A turning disc for waist exercise folds down from the front of a stepper. This arm carries it. Datum: the hinge axis, which is 23 mm above the floor; distances run along the arm.

- An 8 mm hinge bolt passes between cheeks 43.8 mm apart, with a 1.6 mm washer on each side. The bracket's floor is 14 mm below the axis and must stop the upright arm from leaning back towards the machine.
- A 6 mm pin through the cheeks, at 32 mm, locks the arm upright.
- The disc's steel pan is welded on at 253 mm, 10 mm off the hinge axis. An M8 bolt comes from the other side and clamps a 12 mm spindle to the arm.
- A cross bar is welded on at 307 mm, and it has two feet, at 327 mm. A third foot is screwed under the arm at 127 mm with a 4.8 mm tapping screw.
- A 1000 N user stands on the disc.
- 20,000 a year, indoors.

Lying on its feet, the arm is a beam of 200 mm span with 1000 N at 126 mm from one end: 47 N m. Rectangular tube 40 x 20 x 1.5, laid flat, fits between the washers and keeps the disc low. At the disc's holes, the weakest section, the stress is about 55 MPa, so S235 is enough.

The hinge end is cut at 15 degrees. Its long edge, on the disc's side, stands on the bracket's floor and stops the arm upright. The short edge swings past that floor with about 0.8 mm to spare as the arm folds; a square end would jam.

At 253 mm the hole is 12.2 mm on the disc's side and 8.2 mm on the other. The spindle passes the first and stands on the inside of the far wall, so the bolt cannot crush the tube. The remaining holes are 8.2 and 6.2 mm across the arm, and 3.8 mm for the foot. All are drilled in a jig.

The model, in CadQuery:

```python
"""Fold arm."""

from math import radians, tan
import cadquery as cq

FOLD_TUBE = (40, 20, 1.5, 3)
SHEET = 3
FOLD_Z = 23
PIN_Z = 55
DISC_Z = 276
TEE_Z = 350
ARM_FOOT_Z = 150
HINGE_Z = 6
FOLD_MITRE = 15
FOLD_END = FOLD_Z - HINGE_Z - SHEET - FOLD_TUBE[1] / 2 * tan(radians(FOLD_MITRE))  # the end's long edge stands on the bracket's floor
FOLD_L = TEE_Z - FOLD_TUBE[0] / 2 - FOLD_Z
SPINDLE_HOLE = 12.2


def flat_tube(stock, start, end):
    w, h, wall, r = stock
    plane = cq.Workplane("XY", origin=(0, 0, start))
    outer = plane.rect(w, h).extrude(end - start).edges("|Z").fillet(r)
    bore = plane.rect(w - 2 * wall, h - 2 * wall).extrude(end - start).edges("|Z").fillet(r - wall)
    return outer.cut(bore)


w, h, wall, r = FOLD_TUBE
arm = flat_tube((h, w, wall, r), -w, FOLD_L)

# Holes through both narrow walls
for z, d in ((FOLD_Z, 8.2), (PIN_Z, 6.2)):
    arm = arm.cut(cq.Workplane("XZ").center(0, z - FOLD_Z).circle(d / 2).extrude(w, both=True))

# Holes through one broad wall
for k, z, d in ((1, DISC_Z, 8.2), (-1, DISC_Z, SPINDLE_HOLE), (1, ARM_FOOT_Z, 3.8)):
    arm = arm.cut(cq.Workplane("YZ").center(0, z - FOLD_Z).circle(d / 2).extrude(k * h))

# Mitred foot
rise = h * tan(radians(FOLD_MITRE))
foot = (
    cq.Workplane("XZ")
    .polyline([(-h, -FOLD_END - rise), (h, -FOLD_END + rise), (h, -2 * w), (-h, -2 * w)])
    .close()
    .extrude(w, both=True)
)

result = arm.cut(foot)
```
